- Joins twelve stator coils into three phases and a star point, and passes the current to three leads.
- Datum: shaft axis and the face toward the coils; angles from the horizontal, 90° up, counterclockwise as seen from the coils.
- It rests on twelve plastic cheeks, between radius 51.5 and 53, each straight and 22 wide, with their middles every 30° from 97.5°.
- Coil ends: 24 wires of 1.25 mm, square to the face, at radius 46, every 15° from 90°.
- Phase leads of 1.5 mm² leave to the rear at radius 51.7, at 82°, 90° and 98°.
- Two thermistor leads, each 1 mm across, pass at 142.5°, outside radius 49.5. They must not be threaded through a closed hole.
- Room: housing bore 112; brake 6.3 behind the datum face; a brake hub 50 across turns in the middle.
- 9 A lasting, up to 32 A for seconds, 230 V, hot air from the winding, whose thermistors trip at 150 °C.

Hand-made links between 24 wire ends would be slow and easy to mix up. A circuit board puts every end in its own hole, so I make the ring from 1.6 mm FR4 and leave the links to its copper.

A bare board would join nothing, so the holes are plated to the drawn sizes and the board has four layers of 105 µm copper, one for each phase and one for the star point. Every third coil belongs to the same phase, and the four coils of a phase are linked in series; the program lists the holes that each layer joins. This takes all twelve coils wound the same way round. The links are 8 wide, between radius 35 and 43. That is 0.84 mm², so 32 A makes 38 A/mm² and warms a hot link by about 11 K a second if no heat leaves it; the usual 35 µm would warm nine times as fast. I take a grade of FR4 with a glass transition of 170 °C, since the ordinary one softens at about 135 °C and the coil ends can reach 150 °C.

Its outside is 108, which leaves 2 to the housing. The bore of 68 clears the 50 mm hub and still keeps board on both sides of the wire circle. At 1.6 thick the ring leaves 4.7 to the brake for solder and wire ends.

The coil ends get holes of 1.5, so 24 wires of 1.25 can all find their places at once. The phase leads get 2 mm holes near the top. Those at 90° and 98° lie partly over a cheek, where a lead end or solder standing proud would hold the ring off its seat. So the three leads are soldered in before the ring goes on, and lead and solder are trimmed flush with the face toward the coils. For the thermistor pair I cut an open notch 5 wide, in from the edge to radius 49.5. Its leads are laid in from the side and never need threading.

CAD program (FreeCAD, mm):

```python
"""Wiring ring: the board with its finished holes; its copper is listed below. z = 0 is the rear face, toward the brake; the datum face, toward the coils, is at z = 1.6."""

import math
import FreeCAD as App
import Part
from FreeCAD import Vector

SLOTS, STATOR_TURN = 12, 7.5
TAIL_R = 46
RING_D, RING_BORE, RING_T, TAIL_HOLE = 108, 68, 1.6, 1.5
LEAD_R, LEAD_HOLE, PHASE_ANGLES = 51.7, 2, (82, 90, 98)
RING_NOTCH_W, RING_NOTCH_R, RING_NOTCH_ANGLE = 5, 49.5, 142.5  # the thermal pair passes the ring here
# Copper: four layers, 0.105 thick, links 8 wide between radius 35 and 43; all holes are plated to the sizes above.
# Each layer joins these holes, by their angles, counterclockwise:
#   phase 1: lead 82 to 150, 165 to 240, 255 to 330, 345 to 60
#   phase 2: lead 90 to 90, 105 to 180, 195 to 270, 285 to 0
#   phase 3: lead 98 to 120, 135 to 210, 225 to 300, 315 to 30
#   star point: 15 to 45 to 75
# From leads 82 and 98 the copper runs inward midway between two wire holes.


def polar(radius, angle):
    return radius * math.cos(math.radians(angle)), radius * math.sin(math.radians(angle))


def turned(point, angle):
    c, s = polar(1, angle)
    return point[0] * c - point[1] * s, point[0] * s + point[1] * c


TOOTH_TURNS = [STATOR_TURN + 360 * k / SLOTS for k in range(SLOTS)]
TAIL_POINTS = [polar(TAIL_R, 90 + side * 90 / SLOTS) for side in (-1, 1)]

# The notch is cut on +x, then the ring is turned to the notch angle
ring = Part.makeCylinder(RING_D / 2, RING_T)
notch_x = RING_NOTCH_R + RING_NOTCH_W / 2
notch = Part.makeCylinder(RING_NOTCH_W / 2, RING_T, Vector(notch_x, 0, 0)).fuse(
    Part.makeBox(RING_NOTCH_W, RING_NOTCH_W, RING_T, Vector(notch_x, -RING_NOTCH_W / 2, 0))
)
ring = ring.cut(notch).rotated(Vector(0, 0, 0), Vector(0, 0, 1), RING_NOTCH_ANGLE)

holes = [Part.makeCylinder(RING_BORE / 2, RING_T)]
for points, d in (
    ([turned(p, turn) for turn in TOOTH_TURNS for p in TAIL_POINTS], TAIL_HOLE),
    ([polar(LEAD_R, angle) for angle in PHASE_ANGLES], LEAD_HOLE),
):
    for x, y in points:
        holes.append(Part.makeCylinder(d / 2, RING_T, Vector(x, y, 0)))

result = ring.cut(holes)
Part.show(result)
```
